Nearly everything inside a 600 x 1,000 mm wall cabinet, about 15 kg, hangs on one plate. From its centre, x right and z up, in mm, it meets:

- four M8 studs of the cabinet: (±250, ±464)
- switch, M5 screws from the front: x = −86, 96, 212; z = −231, −113
- control tray, M6 posts: x = −254, 262; z = 259, 391
- earth bar, M6 posts: (251, −336), (251, −274)
- transformer, M4: x = −257, −199; z = 120, 182
- cable duct, M4: x = 264; z = 0, ±190
- bar insulators, M6 screws from behind: (113.5, 19), (148.5, 49), (183.5, 79)

Wall bolts with 22 mm washers at (±284, ±484) must stay reachable. Working the switch puts 11 N m on the plate. Spare holes for other switch sizes are wanted. 600 a year.

Most of what hangs here is screwed on from the front, and in the cabinet the plate's back is out of reach, so the plate itself has to hold the threads. That sets its thickness. In 3 mm an M6 thread of 1 mm pitch gets three turns and an M4 more than four, where 2 mm would leave the M6 only two.

The plate is laser cut from galvanised DX51D sheet, then drilled and tapped. The zinc saves a coat of paint and keeps the surface conductive, which suits the earth bar's posts.

At 545 x 950 mm its corners end 11.5 mm and 9 mm short of the wall bolts' axes, so the 22 mm washers stay free. The outermost M4 holes still have 8.5 mm to the edge.

Stud holes are 9 mm and the insulators' holes 6.6 mm, both plain. Thirty-one more plain holes, from 3.5 to 12 mm, serve other switch sizes.

CAD program (OpenSCAD, mm):

```openscad
// Mounting plate. The origin is the middle of its front face: x right, y up (the brief's z), z forward.
// The holes' heights are given from 7 mm below the cabinet; drill() takes MID_Z off them.

$fn = 96;

HEIGHT = 1000;
FLOOR_Z = 7;  // the cabinet's underside
MID_Z = FLOOR_Z + HEIGHT / 2;
PLATE = [545, 950];
PLATE_T = 3;
PLATE_R = 3;
PLATE_STUDS = [500, 928];
SPARE_HOLES = [  // diameter, [x, z], for other switch sizes
    [12, [[-144, 654]]],
    [8, [[-194, 565], [218, 565], [-190, 497], [-153, 497], [-134, 497], [76, 497], [239, 497], [-191, 363], [239, 363], [-157, 292]]],
    [6.6, [[16, 565], [35, 555], [-34, 535], [-84, 506], [65, 448], [70, 438], [-193, 387], [174, 659], [-134, 307], [256, 104], [-245, 104]]],
    [5.5, [[-224, 570], [228, 570], [-224, 392], [228, 392], [-115, 374]]],
    [3.5, [[-248, 600], [-133, 425], [-154, 313], [-153, 244]]],
];
TRAY_X = 4;
RAIL_Z = 832;
TRAY_POSTS = [516, 132];
SIDE_DUCT_X = 264;
SIDE_DUCT_Z = 507;
SIDE_SCREWS = [-190, 0, 190];
TRANSFORMER_X = -228;
TRANSFORMER_Z = 658;
FOOT_HOLES = [58, 62];
SWITCH_Z = 335;
MECH_X = 43;
MECH_W = 36;
POLE_W = 35;
POLE_X = [for (i = [0:3]) MECH_X + MECH_W / 2 + POLE_W * (i + 0.5)];  // N, L1, L2, L3
FEET_X = [-86, POLE_X[0] + POLE_W / 2, 212];
FEET_Z = 59;  // half the height between the two screws of each pair
SWITCH_FEET = [for (x = FEET_X, s = [-1, 1]) [x, SWITCH_Z + s * FEET_Z]];
BAR_TOPS = [584, 614, 644];
BAR_SUPPORT = 58;
EARTH_X = 251;
EARTH_SUPPORTS = [171, 233];
eps = 0.1;

function corners(size, at = [0, 0]) =
    [for (i = [-1, 1], j = [-1, 1]) at + [i * size[0] / 2, j * size[1] / 2]];

tapped = [
    [4, concat(
        [for (z = SIDE_SCREWS) [SIDE_DUCT_X, SIDE_DUCT_Z + z]],
        corners(FOOT_HOLES, [TRANSFORMER_X, TRANSFORMER_Z])
    )],
    [5, SWITCH_FEET],
    [6, concat(
        corners(TRAY_POSTS, [TRAY_X, RAIL_Z]),
        [for (z = EARTH_SUPPORTS) [EARTH_X, z]]
    )],
];
plain = [
    [6.6, [for (i = [0:2]) [POLE_X[i + 1], BAR_TOPS[i] - BAR_SUPPORT]]],
    [9, corners(PLATE_STUDS, [0, MID_Z])],
];

module rounded_rectangle(size, radius) {
    offset(r = radius)
        square([size[0] - 2 * radius, size[1] - 2 * radius], center = true);
}

module drill(holes) {
    for (hole = holes, place = hole[1])
        translate([place[0], place[1] - MID_Z, -PLATE_T - eps])
            cylinder(d = hole[0], h = PLATE_T + 2 * eps);
}

module plate() {
    difference() {
        translate([0, 0, -PLATE_T])
            linear_extrude(height = PLATE_T)
                rounded_rectangle(PLATE, PLATE_R);
        drill(tapped);
        drill(plain);
        drill(SPARE_HOLES);
    }
}

plate();
```
